The cross beam of a router's gantry consists of two equal members side by side, screwed together; this is the rear one, needed 60 times a year. It fits between two side plates 1,205 mm apart, each with three 5.5 mm holes at 10, 30 and 50 mm above the beam's underside. Twelve M4 screws come through the front member at 130, 290 and 450 mm either side of mid-length, 10 and 50 mm above the underside. A carriage runs along the top and bottom edges on V-wheels whose axles lie 10 mm outside them. A belt anchor is screwed to the top near each end. The pair carries 143 N at mid-span and should sag well under 0.5 mm. Wood dust falls on the tracks.

Guide, beam and fixing rail can be one extrusion. V-slot profile has the wheel tracks and the nut slots already, so the workshop only saws it to 1,205 mm and taps it.

- **Section 20 × 60:** one profile has about 149,000 mm⁴ against vertical bending, and the pair 297,000. The sag, taken as simply supported, is 143 × 1,205³ / (48 × 69,000 × 297,000) = 0.25 mm. A pair of 20 × 40 would sag about 0.8 mm.
- **Ends:** the three cores lie at 10, 30 and 50 mm, in line with the side plates' holes. They are tapped M5, 19 mm deep, so no end brackets are needed.
- **Slots:** those in the front face take M4 nuts for the ties, and the one on top takes the belt anchors. No cross hole is drilled in this member.
- **Surface:** the wheels run on it dry, with wood dust under them. Bare aluminium is too soft for this: its tracks would wear. So the profile is bought clear anodised, about 10 µm thick, which is a stock finish for V-slot, and then sawn and tapped. The sawn ends stay bare, but no wheel runs on them.

The part in build123d (millimetres):

```python
"""Rear beam. It lies along z, from one end at z = 0; y is up, and the underside is y = -30.
The profile is bought clear anodised, about 0.01 thick, for the wheels' tracks, and then sawn and tapped."""

from build123d import *

CELL = 20
CORE = 4.2                      # tap size of M5
SLOT = [(4.6, 0), (3.1, 1.5), (3.1, 1.8), (5.5, 1.8), (5.5, 3.4), (2.8, 6.1)]   # half width and depth
VOID = [(2.7, 8.2), (2.7, 6.2), (6.1, 2.8)]                                    # a quarter of the room between two cores
END_TAP = 19                    # depth of the threads in the cores
HOLE = {"M3": 3, "M4": 4, "M5": 5, "clear 3": 3.4, "clear 4": 4.5, "clear 5": 5.5, "axle": 5.1, "eccentric": 8, "sunk 4": 4.5, "sunk 5": 5.5, "driver": 14}
FRAME_W = 1200
RAIL_X = FRAME_W / 2 - CELL / 2
BEARING_W = 5
SHIM = 1
STACK = 2 * BEARING_W + SHIM
STANDOFF = 7
GANTRY_IN = RAIL_X + STACK / 2 + STANDOFF
BEAM_L = 2 * GANTRY_IN          # both members are sawn against one setting of the stop


def both_halves(half):
    return half + [(-x, y) for x, y in half[::-1]]


def cores(cells):
    return [CELL * (k - (cells - 1) / 2) for k in range(cells)]


def profile_section(cells):
    """V-slot, 20 wide in x and a number of cells high in y."""
    groove = both_halves([(SLOT[0][0] + 1, -1)] + SLOT[1:])
    void = both_halves([(b, -a) for a, b in VOID[::-1]] + [(b, a) for a, b in VOID])
    with BuildSketch() as section:
        RectangleRounded(CELL, CELL * cells, 1.5)
        for s in (1, -1):
            Polygon(*[(s * u, s * (CELL * cells / 2 - d)) for u, d in groove], align=None, mode=Mode.SUBTRACT)
            with Locations(*[(0, y) for y in cores(cells)]):
                Polygon(*[(s * (CELL / 2 - d), -s * u) for u, d in groove], align=None, mode=Mode.SUBTRACT)
        with Locations(*[(0, y) for y in cores(cells)]):
            Circle(CORE / 2, mode=Mode.SUBTRACT)
        with Locations(*[(0, y + CELL / 2) for y in cores(cells)[:-1]]):
            Polygon(*void, align=None, mode=Mode.SUBTRACT)
    return section.sketch


cells = 3
length = BEAM_L
tapped = 3

with BuildPart() as rail:
    extrude(profile_section(cells), length)
    for y in cores(cells)[:tapped]:
        with Locations((0, y, END_TAP / 2), (0, y, length - END_TAP / 2)):
            Cylinder(HOLE["M5"] / 2, END_TAP, mode=Mode.SUBTRACT)

result = rail.part
```
